Under the bed of a plotter a cable harness, 8 mm thick, rolls back and forth in a flat loop, 72 mm wide over all. It needs a tray that keeps it off the desk and away from the wheels. 1,500 a year; at most 200 g, since the machine is carried by hand.

Sizes are from the machine's middle (x right, y rearward) and the desk. The loop lies between x -164 and -92 and comes forward to y -268.5; the frame ends at -270. Two crossbars, 20 mm wide, have their undersides 24 mm up at y -260 and 185.5, with M3 slot nuts at x -80. The harness's still end is clipped on the right of the loop at y 0, by an M3 screw 18 mm up. Its moving end leaves over the left side, anywhere along the travel, and climbs as it goes: its underside is about 11 mm up at x -167, and 13 mm at x -185. The wheels' bolts pass at x -178.

The loop needs a floor, a side to be clipped to, and something to hang from. One strip with three long bends gives all of it. I take 1 mm 5052: about 118 x 464.5 x 1 mm weighs 147 g, where steel would weigh over 400.

The floor is 78 mm wide inside, 3 mm more than the loop at each side, and its underside is 2.5 mm above the desk. On the right a wall rises 20.5 mm to the crossbars and turns outward in a 14 mm flange, with two 3.4 mm holes for the slot nuts. The wall also stiffens the long span and has the clip's hole.

On the left a lip, 6 mm high, keeps the loop in. It ends 9.5 mm above the desk, so the moving end passes about 1.5 mm over it. The edges are brushed before powder coating, because the harness rubs along them.

The part in build123d (millimetres):

```python
"""Harness tray. Keeps the harness's loop off the desk and away from the wheels. It hangs by its wall's flange under both cross members.
z = 0 is the floor's upper face, 3.5 mm above the desk; x and y are the machine's"""

from build123d import *

PROFILE = 20
HALF = PROFILE / 2
CLEAR = {2: 2.4, 2.5: 2.9, 3: 3.4, 4: 4.5, 5: 5.5}  # clearance holes, ISO 273
RAIL_L = 540
RAIL_Z = 34  # the crossbars' middle, above the desk
RAIL_END = RAIL_L / 2
FRONT_CROSS_Y = -RAIL_END + HALF
REAR_CROSS_Y = 185.5  # the rear crossbar's middle
TRAY_T, TRAY_R, TRAY_Z, TRAY_LIP, TRAY_FLANGE = 1, 1, 3.5, 6, 14
TRAY_X, TRAY_Y = (-167, -89), (1 - RAIL_END, REAR_CROSS_Y + HALF)  # inside its walls
TRAY_WALL = RAIL_Z - HALF - TRAY_Z
TRAY_SCREW_X, TRAY_CLIP_Y, TRAY_CLIP_Z = -80, 0, 18
X = Vector(1, 0, 0)
Z = Vector(0, 0, 1)


def outline(points):
    """A face through corners (x, y), or (x, y, radius) where they are rounded."""
    with BuildSketch() as shape:
        with BuildLine():
            Polyline([p[:2] for p in points], close=True)
        make_face()
        for x, y, radius in (p for p in points if len(p) == 3):
            fillet(shape.vertices().sort_by_distance((x, y, 0))[0], radius)
    face = shape.face()
    return face if face.normal_at().Z > 0 else -face


def span(x0, x1, y0, y1):
    return outline([(x0, y0), (x1, y0), (x1, y1), (x0, y1)])


def flange(root, toward, fold, width, reach, t, r):
    """A right-angle flange. root: the middle of the line where the bend leaves the sheet's inner face; reach: from that face."""
    with BuildPart() as piece:
        with BuildSketch(Plane(Vector(root), toward, toward.cross(fold))):
            with Locations((0, r)):
                Circle(r + t)
                Circle(r, mode=Mode.SUBTRACT)
            add(span(0, r + t, -t, r), mode=Mode.INTERSECT)
            add(span(r, r + t, r, reach))
        extrude(amount=width / 2, both=True)
    return piece.part


def hole(origin, into, d, depth):
    """A plain bore, to subtract."""
    return Solid.make_cylinder(d / 2, depth, Plane(Vector(origin), z_dir=into))


(left, right), middle, length = TRAY_X, sum(TRAY_Y) / 2, TRAY_Y[1] - TRAY_Y[0]
upright = TRAY_WALL - TRAY_T - TRAY_R
with BuildPart() as tray:
    extrude(span(left + TRAY_R, right - TRAY_R, *TRAY_Y), TRAY_T, -Z)
    add(flange((left + TRAY_R, middle, 0), -X, Z, length, TRAY_LIP, TRAY_T, TRAY_R))
    add(flange((right - TRAY_R, middle, 0), X, Z, length, upright, TRAY_T, TRAY_R))
    add(flange((right + TRAY_T, middle, upright), Z, X, length, TRAY_FLANGE, TRAY_T, TRAY_R))
    add([hole((TRAY_SCREW_X, y, TRAY_WALL), -Z, CLEAR[3], TRAY_T) for y in (FRONT_CROSS_Y, REAR_CROSS_Y)], mode=Mode.SUBTRACT)
    add(hole((right, TRAY_CLIP_Y, TRAY_CLIP_Z - TRAY_Z), X, CLEAR[3], TRAY_T), mode=Mode.SUBTRACT)

result = tray.part
```
